Design the front end of a servo motor: it bolts to a gearbox and carries the front bearing and brake. z runs rearward from the gearbox seat, y up.

- Seat: flat, 70 mm opening, oil; four M6 on a 100 mm circle at 45°, heads behind; the motor shifts 0.4 mm any way
- Shaft seal 35 × 7 at z 1.5
- Retaining ring 29 mm, turning with the shaft, z 10 to 15
- Bearing 52 × 15 at z 15; touch its outer ring only outside 45 mm
- Brake flange 76 mm, front face at z 31.6 to 31.9, must clamp the bearing; four M3 on a 70 mm circle from 0°, 3 mm dowel at 45°; body 64 mm to z 54
- Winding head 81.4 mm from z 59
- Housing from z 59: 96 mm round, flat top 54 wide at y 49, two lower ribs with feet from x ±18 to ±27 at y −49, bore 89, M5 threads at (±23, ±45), 3 mm dowel at (17, 45.3)
- 3.2 mm brake sleeve crosses into the housing at 106°, radius 46.9

Load at z −33: 1,800 N across, 600 N along. 1,500 a year.

The part has to hold a bearing, a seal and a brake on one axis, yet slide on its seat. So the flange face has no spigot, and 7 mm holes give M6 screws 0.5 mm of play. A groove 80.8 mm inside, 3.8 wide and 2.3 deep takes a 3 mm O-ring between opening and screws.

It is sand-cast in A356, with a ring core round the neck, then turned from both ends. At 1,500 a year a die with slides is hard to pay back.

The 86 mm neck clears the M6 heads by 2 mm, and its 78 mm bore clears the brake. The 39 mm between flange and collar lets screws in. The brake seat lies at z 31.4, at least 0.2 mm short of the brake's flange, so the M3 screws clamp the bearing and not the casting. The shoulder in front of the bearing has a 45 mm relief and touches only the outer ring.

An 88.92 mm spigot centres the housing. A 3.2 mm notch across it grips the brake's sleeve.

CAD program (FreeCAD, mm):

```python
"""Front shield."""

import math
import FreeCAD as App
import Part
from FreeCAD import Vector

BODY_D = 96
TOP_W, TOP_H = 54, 49  # flat top: width, height above the axis
RIB_W = 9  # foot of the two lower screw ribs; their inner sides, at 45 degrees
BLEND_R = 2
SHIELD_PROUD = 0.6  # this shield's outline stands over the housing's, before draft
SCREW_X, SCREW_Y = 23, 45
DRAFT = 1
LEAD_IN = 0.5
M3 = (3, 0.5, 2.5, 3.4)
M5 = (5, 0.8, 4.2, 5.5)
DRILL_POINT = 140
DOWEL_IN = 6
DOWEL_DRILL = 2.8
DOWEL_TIGHT, DOWEL_SLIP = (2.98, DOWEL_IN), (3.03, 4.5)  # reamed diameter and depth
DOWEL_CHIP_ROOM = 0.5
DOWEL_XY = (17, 45.3)
FLANGE_W, FLANGE_T, FLANGE_CORNER_D = 92, 8, 117
MOUNT_PCD, MOUNT_HOLE = 100, 7  # IEC 60072 FF100
ORING_GROOVE_D, ORING_GROOVE_W, ORING_GROOVE_DEPTH = 80.8, 3.8, 2.3  # ISO 3601-2 face groove: 1% stretch, 23% squeeze
DISH_INNER_D, DISH_OUTER_D, DISH_DEPTH, DISH_SLOPE, DISH_R = 44, 73, 4.5, 30, 3
NECK_D = 86
COLLAR_AT, COLLAR_CORNER_R = 47, 2.5
HOUSING_AT = 59
SEAL_AT, SEAL_OD, SEAL_W = 1.5, 35, 7  # DIN 3760 A 17 x 35 x 7
SEAL_WEB_D = 33
FRONT_BEARING_AT, FRONT_BEARING = 15, (20, 52, 15, 30.3)  # 6304: bore, outside, width, inner ring
ABUTMENT_D, ABUTMENT_RELIEF = 45, 1  # the shoulder touches the outer ring only
BRAKE_SEAT_AT = 31.4  # the brake's flange stops short of this face, so that its screws clamp the outer ring
NECK_BORE = 78
NECK_BORE_END_AT = 50
LEAD_NOTCH_W, LEAD_NOTCH_AT, LEAD_NOTCH_FROM = 3.2, 53.5, 39  # grips the brake's sleeve where it crosses the spigot
SHIELD_BORE, SPIGOT_L = 85, 3
SPIGOT_PLAY = 0.08
HOUSING_BORE = 89
CHANNEL_ANGLE, CHANNEL_R, CHANNEL_W = 106, 46.6, 4.5  # way for the brake's sleeve
BRAKE_FLANGE_D = 76
BRAKE_PILOT_L = 3
BRAKE_PCD = 70
BRAKE_SCREWS = 4
BRAKE_TAP_DEPTH = 8
BRAKE_DRILL_DEPTH = 10
BRAKE_DOWEL_ANGLE = 45
SHIELD_SCREWS = [(x, y) for y in (SCREW_Y, -SCREW_Y) for x in (SCREW_X, -SCREW_X)]
Z_AXIS = Vector(0, 0, 1)


def polar(radius, angle):
    return radius * math.cos(math.radians(angle)), radius * math.sin(math.radians(angle))


def tan(angle):
    return math.tan(math.radians(angle))


def half_section(points):
    """The face to revolve about z, through (diameter, z)."""
    corners = [Vector(d / 2, 0, z) for d, z in points]
    return Part.Face(Part.makePolygon(corners + corners[:1]))


def revolved(points):
    return half_section(points).revolve(Vector(0, 0, 0), Z_AXIS, 360)


def ring(outside, bore, length):
    return Part.makeCylinder(outside / 2, length).cut(Part.makeCylinder(bore / 2, length))


def blind_hole(drill, depth, thread=0, thread_depth=0):
    """A drilled hole from z = 0 downward, with its point, and its thread at the major diameter."""
    mouth = [(thread, 0), (thread, -thread_depth), (drill, -thread_depth)] if thread else [(drill, 0)]
    return revolved([(0, 0), *mouth, (drill, -depth), (0, -depth - drill / 2 / tan(DRILL_POINT / 2))])


def dowel_hole(fit):
    reamed, depth = fit
    return blind_hole(DOWEL_DRILL, depth + DOWEL_CHIP_ROOM, reamed, depth)


def drafted(outline, height):
    """The outline drawn up from z = 0, narrowing by the casting's draft."""
    top = outline(height * tan(DRAFT))
    top.translate(Vector(0, 0, height))
    return Part.makeLoft([outline(0), top], True, True)


def body_outline(inset):
    """Round body with the flat top and the two lower ribs."""
    proud = SHIELD_PROUD - inset
    radius, side, top, foot = BODY_D / 2 + proud, TOP_W / 2 + proud, TOP_H + proud, -TOP_H - proud
    corner, blend = COLLAR_CORNER_R - inset, BLEND_R + inset
    heel = TOP_W / 2 - RIB_W + inset * (math.sqrt(2) - 1)

    # centres of the blends between the round body and the straight sides
    side_x = side + blend
    side_y = math.sqrt((radius + blend) ** 2 - side_x ** 2)
    side_angle = math.degrees(math.atan2(side_y, side_x))
    level = foot + heel - blend * math.sqrt(2)
    rib_x = (level + math.sqrt(2 * (radius + blend) ** 2 - level ** 2)) / 2
    rib_y = level - rib_x
    rib_angle = math.degrees(math.atan2(rib_y, rib_x))

    # arcs of the right half, from the bottom up: centre x, centre y, radius, start angle, end angle
    right = [
        (rib_x, rib_y, blend, rib_angle + 180, 45),
        (heel + corner * (math.sqrt(2) - 1), foot + corner, corner, 225, 270),
        (side - corner, foot + corner, corner, 270, 360),
        (side_x, -side_y, blend, 180, 180 - side_angle),
        (0, 0, radius, -side_angle, side_angle),
        (side_x, side_y, blend, 180 + side_angle, 180),
        (side - corner, top - corner, corner, 0, 90),
    ]
    left = [(-x, y, r, 180 - end, 180 - start) for x, y, r, start, end in reversed(right)]
    bottom = (0, 0, radius, -180 - rib_angle, rib_angle)

    arcs = []
    for x, y, r, start, end in right + left + [bottom]:
        arcs.append([Vector(x, y, 0) + Vector(*polar(r, a), 0) for a in (start, (start + end) / 2, end)])
    edges = []
    for arc, following in zip(arcs, arcs[1:] + arcs[:1]):
        edges.append(Part.Arc(*arc).toShape())
        if arc[2].distanceToPoint(following[0]) > 1e-6:
            edges.append(Part.LineSegment(arc[2], following[0]).toShape())
    return Part.Wire(edges)


def flange_outline(inset):
    h = FLANGE_W / 2 - inset
    return Part.makePolygon([Vector(-h, -h, 0), Vector(h, -h, 0), Vector(h, h, 0), Vector(-h, h, 0), Vector(-h, -h, 0)])


def dish():
    """The cast dish in the flange face."""
    floor = 2 * DISH_DEPTH * tan(DISH_SLOPE)
    solid = revolved([(DISH_INNER_D, 0), (DISH_OUTER_D, 0), (DISH_OUTER_D - floor, DISH_DEPTH), (DISH_INNER_D + floor, DISH_DEPTH)])
    rims = [e for e in solid.Edges if isinstance(e.Curve, Part.Circle) and abs(e.CenterOfMass.z - DISH_DEPTH) < 1e-3]
    return solid.makeFillet(DISH_R, rims)


def lead_notch():
    half = LEAD_NOTCH_W / 2
    a, b = Vector(LEAD_NOTCH_FROM, -half, LEAD_NOTCH_AT), Vector(LEAD_NOTCH_TO, -half, LEAD_NOTCH_AT)
    c, d = Vector(LEAD_NOTCH_TO, half, LEAD_NOTCH_AT), Vector(LEAD_NOTCH_FROM, half, LEAD_NOTCH_AT)
    slot = Part.Wire([
        Part.LineSegment(a, b).toShape(),
        Part.Arc(b, Vector(LEAD_NOTCH_TO + half, 0, LEAD_NOTCH_AT), c).toShape(),
        Part.LineSegment(c, d).toShape(),
        Part.Arc(d, Vector(LEAD_NOTCH_FROM - half, 0, LEAD_NOTCH_AT), a).toShape(),
    ])
    notch = Part.Face(slot).extrude(Vector(0, 0, HOUSING_AT + SPIGOT_L - LEAD_NOTCH_AT))
    notch.rotate(Vector(0, 0, 0), Z_AXIS, CHANNEL_ANGLE)
    return notch


SEAL_SEAT = [(SEAL_OD + 2 * LEAD_IN, 0), (SEAL_OD, 2 * LEAD_IN), (SEAL_OD, SEAL_AT + SEAL_W), (SEAL_WEB_D, SEAL_AT + SEAL_W)]
FRONT_BORES = [
    (SHIELD_BORE, HOUSING_AT + SPIGOT_L), (SHIELD_BORE, NECK_BORE_END_AT + (SHIELD_BORE - NECK_BORE) / 2), (NECK_BORE, NECK_BORE_END_AT),
    (NECK_BORE, BRAKE_SEAT_AT + BRAKE_PILOT_L + (NECK_BORE - BRAKE_FLANGE_D) / 2), (BRAKE_FLANGE_D, BRAKE_SEAT_AT + BRAKE_PILOT_L), (BRAKE_FLANGE_D, BRAKE_SEAT_AT),
    (FRONT_BEARING[1] + 2 * LEAD_IN, BRAKE_SEAT_AT), (FRONT_BEARING[1], BRAKE_SEAT_AT - LEAD_IN), (FRONT_BEARING[1], FRONT_BEARING_AT),
    (ABUTMENT_D, FRONT_BEARING_AT), (ABUTMENT_D, FRONT_BEARING_AT - ABUTMENT_RELIEF), (SEAL_WEB_D, FRONT_BEARING_AT - ABUTMENT_RELIEF)]
BRAKE_PLACES = [polar(BRAKE_PCD / 2, k * 360 / BRAKE_SCREWS) for k in range(BRAKE_SCREWS)]
BRAKE_DOWEL_XY = polar(BRAKE_PCD / 2, BRAKE_DOWEL_ANGLE)
LEAD_NOTCH_TO = CHANNEL_R + (CHANNEL_W - LEAD_NOTCH_W) / 2
FRONT_SPIGOT_D = HOUSING_BORE - SPIGOT_PLAY

# the flange narrows towards its mounting face at z = 0
flange = drafted(flange_outline, FLANGE_T)
flange = flange.common(Part.makeCone(FLANGE_CORNER_D / 2, FLANGE_CORNER_D / 2 - FLANGE_T * tan(DRAFT), FLANGE_T))
flange.rotate(Vector(0, 0, FLANGE_T / 2), Vector(1, 0, 0), 180)

neck = Part.makeCylinder(NECK_D / 2, COLLAR_AT)

collar = drafted(body_outline, HOUSING_AT - COLLAR_AT)
collar.translate(Vector(0, 0, COLLAR_AT))

spigot = Part.makeCylinder(FRONT_SPIGOT_D / 2, SPIGOT_L, Vector(0, 0, HOUSING_AT))
spigot = spigot.makeChamfer(LEAD_IN, [e for e in spigot.Edges if abs(e.CenterOfMass.z - HOUSING_AT - SPIGOT_L) < 1e-3])

shield = flange.multiFuse([neck, collar, spigot]).removeSplitter()

cuts = [
    dish(),
    ring(ORING_GROOVE_D + 2 * ORING_GROOVE_W, ORING_GROOVE_D, ORING_GROOVE_DEPTH),
    revolved([(0, 0), *SEAL_SEAT, *FRONT_BORES[::-1], (0, HOUSING_AT + SPIGOT_L)]),
]
for x, y in BRAKE_PLACES:
    cuts.append(blind_hole(M3[2], BRAKE_DRILL_DEPTH, M3[0], BRAKE_TAP_DEPTH).translated(Vector(x, y, BRAKE_SEAT_AT)))
cuts.append(dowel_hole(DOWEL_TIGHT).translated(Vector(*BRAKE_DOWEL_XY, BRAKE_SEAT_AT)))
cuts.append(dowel_hole(DOWEL_SLIP).translated(Vector(*DOWEL_XY, HOUSING_AT)))
cuts.append(lead_notch())
for k in range(4):
    cuts.append(Part.makeCylinder(MOUNT_HOLE / 2, FLANGE_T, Vector(*polar(MOUNT_PCD / 2, 45 + 90 * k), 0)))
for x, y in SHIELD_SCREWS:
    cuts.append(Part.makeCylinder(M5[3] / 2, HOUSING_AT - COLLAR_AT, Vector(x, y, COLLAR_AT)))

for tool in cuts:
    shield = shield.cut(tool)

result = shield.removeSplitter()
Part.show(result)
```
